This fairing closes the flooded tail of an undersea vehicle, from a 1,350 mm hull down to its drive section. Two a year. Datum: the front face of the last bulkhead.
- Bulkhead: 1,337.4 mm rim, sixteen M6 threads 20 mm aft of the datum.
- Drive plate: 660 mm across, front face at 1,456 mm, twelve M6 screws from astern on a 600 mm circle. Four posts within a 516 mm circle must reach it.
- Outside radius there: 345 mm, for a smooth run into the next cone.
- Foam inside reaches radius 570 mm up to 430 mm aft, 492 to 820, 448 to 1,020, 402 to 1,220 and 344 to 1,420.
- A level fin on each side: M8 screws at 980, 1,160, 1,280 and 1,370 mm.
- Hand access to a pump and an anode, one on each side, about 160 mm aft.
- It must fill and drain quickly.

Water stands on both sides, so the cone carries shape and fins, not depth. I spin it from 6 mm 5052 sheet in three stages, annealed between them. That takes a mandrel, just as a laminated cone would take a mould, but the sheet holds its threads without inserts.

The outline leaves the hull gently and steepens to about 16 degrees, to keep the flow attached. At the small end the sheet turns in round a 14 mm inside radius and forms a flange with a 550 mm hole. The posts pass through it, and twelve M6 threads in it take the drive plate's screws. The outside of the bend has a radius of 20 mm and rounds off the last 14 mm of the cone, so at the plate's front face the bare sheet has an outside radius of only 330 mm, 15 short of the 345 asked for. Epoxy filler, 5 mm at its thickest, builds that edge out to 345 mm before the cone is painted. It ends level with the flange's face, so that the drive plate still seats on metal. The model below includes the filler.

Two openings of 220 x 280 mm with 20 mm corners give access to pump and anode. Each has six M5 threads for a cover that lies on the outside. Twelve 25 mm holes along top and bottom flood and drain the tail, and two of 10 mm near the front clear the last air and water. The front screws are countersunk.

The part in CadQuery (millimetres):

```python
"""Tail cone.

y runs aft from the vehicle's nose, so the brief's datum lies at y = 4600. x runs to port and z up from the hull's axis.
"""

import math
import cadquery as cq

HULL_R = 675
SKIN = 6
TAIL_START = 4600
SEAM = 1
FLANGE_Y = 6056
TAIL_OFFSETS = [(675, 4600), (675, 4640), (673, 4690), (668.5, 4740), (661.5, 4790), (652, 4840), (639, 4900), (548, 5300), (448, 5700), (345, FLANGE_Y)]
SPIN_R = 14  # inside radius of spun corners
TAIL_HOLE = 550
RING_T = 40
BAND_ROW = [11.25 + 22.5 * k - 180 for k in range(16)]
BLEED_D = 10
TAIL_BLEED_Y = 4665
TAIL_PLATE_CIRCLE = 600
STABILISER_SCREW_Y = (5580, 5760, 5880, 5970)
TAIL_HATCH, TAIL_HATCH_Y, TAIL_HATCH_A = (220, 280), 4762, 99  # over the aft pump with its strainer, and over the anode: length and width
HATCH_CORNER = 20
HATCH_LAP = 18
HATCH_PITCH = 90
THREAD = {3: (0.5, 3.4, 5.5), 4: (0.7, 4.5, 7), 5: (0.8, 5.5, 8.5), 6: (1, 6.6, 10), 8: (1.25, 9, 13), 10: (1.5, 11, 16), 12: (1.75, 13.5, 18), 16: (2, 17.5, 24), 24: (3, 26, 36)}
SUNK_HEAD = 2.24  # ISO 10642, times the thread


def astern(y, x=0, z=0):
    """A station across the hull with its own z aft."""
    return cq.Location((x, y, z), (1, 0, 0), -90)


def turned(angle):
    """A turn about the hull's axis."""
    return cq.Location((0, 0, 0), (0, 1, 0), angle)


def radial(y, angle, r=HULL_R):
    """A place round the hull with z outward and y aft."""
    return turned(angle) * cq.Location((0, y, r))


def polar(r, angle):
    return r * math.sin(math.radians(angle)), r * math.cos(math.radians(angle))


def circle(d, count):
    return [polar(d / 2, 360 * k / count) for k in range(count)]


def beside(line, distance):
    """The polyline that runs at that distance on the left of a line."""
    normals = [cq.Vector(p[1] - q[1], q[0] - p[0]).normalized() for p, q in zip(line, line[1:])]
    mitres = [(a + b) * (1 / (1 + a.dot(b))) for a, b in zip([normals[0], *normals], [*normals, normals[-1]])]
    return [(p[0] + distance * m.x, p[1] + distance * m.y) for p, m in zip(line, mitres)]


def bend(before, corner, after, radius, steps=5):
    """Points round a corner of a polyline."""
    a, b = [(cq.Vector(*p) - cq.Vector(*corner)).normalized() for p in (before, after)]
    half = math.acos(a.dot(b)) / 2
    centre = cq.Vector(*corner) + (a + b).normalized() * (radius / math.sin(half))
    start = cq.Vector(*corner) + a * (radius / math.tan(half)) - centre
    first = math.atan2(start.y, start.x)
    turn = math.copysign(math.pi - 2 * half, b.cross(a).z)
    angles = [first + turn * k / steps for k in range(steps + 1)]
    return [(centre.x + radius * math.cos(t), centre.y + radius * math.sin(t)) for t in angles]


def radius_at(line, y):
    (r0, y0), (r1, y1) = next((p, q) for p, q in zip(line, line[1:]) if p[1] <= y <= q[1])
    return r0 + (r1 - r0) * (y - y0) / (y1 - y0)


def on_line(line, y, angle):
    """A place on a hull line with z along its outward normal."""
    slope = math.degrees(math.atan2(radius_at(line, y + 0.1) - radius_at(line, y - 0.1), 0.2))
    return radial(y, angle, radius_at(line, y)) * cq.Location((0, 0, 0), (1, 0, 0), slope)


TAIL_LINE = [(HULL_R, TAIL_START + SEAM), *TAIL_OFFSETS[1:-1], *bend(*TAIL_OFFSETS[-2:], (0, FLANGE_Y), SPIN_R + SKIN), (TAIL_HOLE / 2, FLANGE_Y)]
FILLED_LINE = [TAIL_LINE[0], *TAIL_OFFSETS[1:], TAIL_LINE[-1]]  # the sheet follows TAIL_LINE; epoxy filler builds its bend out to the corner
TAIL_SCREWS = [radial(TAIL_START + RING_T / 2, a) for a in BAND_ROW]
STABILISER_SCREWS = [on_line(TAIL_LINE, y, a) for y in STABILISER_SCREW_Y for a in (90, -90)]
TAIL_PLATE_SCREWS = circle(TAIL_PLATE_CIRCLE, 12)


def through(d, depth):
    """A hole's room; its mouth is on z = 0."""
    return cq.Workplane("XY", origin=(0, 0, -depth - 1)).circle(d / 2).extrude(depth + 2)


def threaded(m, depth):
    return through(m, depth)


def clear(m, depth):
    return through(THREAD[m][1], depth)


def sunk(m, depth):
    hole, head = THREAD[m][1] / 2, SUNK_HEAD * m / 2
    wall = [(head + 1, 1), (hole, hole - head), (hole, -depth - 1), (0, -depth - 1)]
    return cq.Workplane("XZ").polyline([(0, 1), *wall]).close().revolve(360, (0, 0, 0), (0, 1, 0))


def holes(body, tool, places):
    for place in places:
        body = body.cut(tool.val().moved(place))
    return body


def hatchway(size):
    """Straight out from the hull's axis."""
    long, wide = size
    return cq.Workplane("XY").rect(wide, long).extrude(HULL_R + 20).edges("|Z").fillet(HATCH_CORNER)


def hatch_screws(line, size, middle):
    """A row on each side of a hatchway at the top of a cone."""
    rows = size[0] // HATCH_PITCH + 1
    stations = [middle + HATCH_PITCH * (k - (rows - 1) / 2) for k in range(rows)]
    return [on_line(line, y, side * math.degrees(math.asin((size[1] + HATCH_LAP) / 2 / radius_at(line, y)))) for y in stations for side in (1, -1)]


TAIL_HATCH_SCREWS = hatch_screws(TAIL_LINE, TAIL_HATCH, TAIL_HATCH_Y)
TAIL_HATCH_TURNS = [turned(a) for a in (TAIL_HATCH_A, -TAIL_HATCH_A)]

cone = (
    cq.Workplane("XY")
    .polyline(FILLED_LINE + beside(TAIL_LINE, SKIN)[::-1])
    .close()
    .revolve(360, (0, 0, 0), (0, 1, 0))
)
cone = holes(cone, hatchway(TAIL_HATCH), [turn * cq.Location((0, TAIL_HATCH_Y, 0)) for turn in TAIL_HATCH_TURNS])
cone = holes(cone, threaded(5, SKIN), [turn * at for turn in TAIL_HATCH_TURNS for at in TAIL_HATCH_SCREWS])
cone = holes(cone, sunk(6, SKIN), TAIL_SCREWS)
cone = holes(cone, threaded(6, SKIN), [astern(FLANGE_Y, *p) for p in TAIL_PLATE_SCREWS])
cone = holes(cone, clear(8, SKIN), STABILISER_SCREWS)
cone = holes(cone, through(25, SKIN), [on_line(TAIL_LINE, y, a) for y in (4950, 5050, 5150) for a in (0, 172, 180, 188)])  # vent and drain
cone = holes(cone, through(BLEED_D, SKIN), [on_line(TAIL_LINE, TAIL_BLEED_Y, a) for a in (0, 180)])

result = cone
```
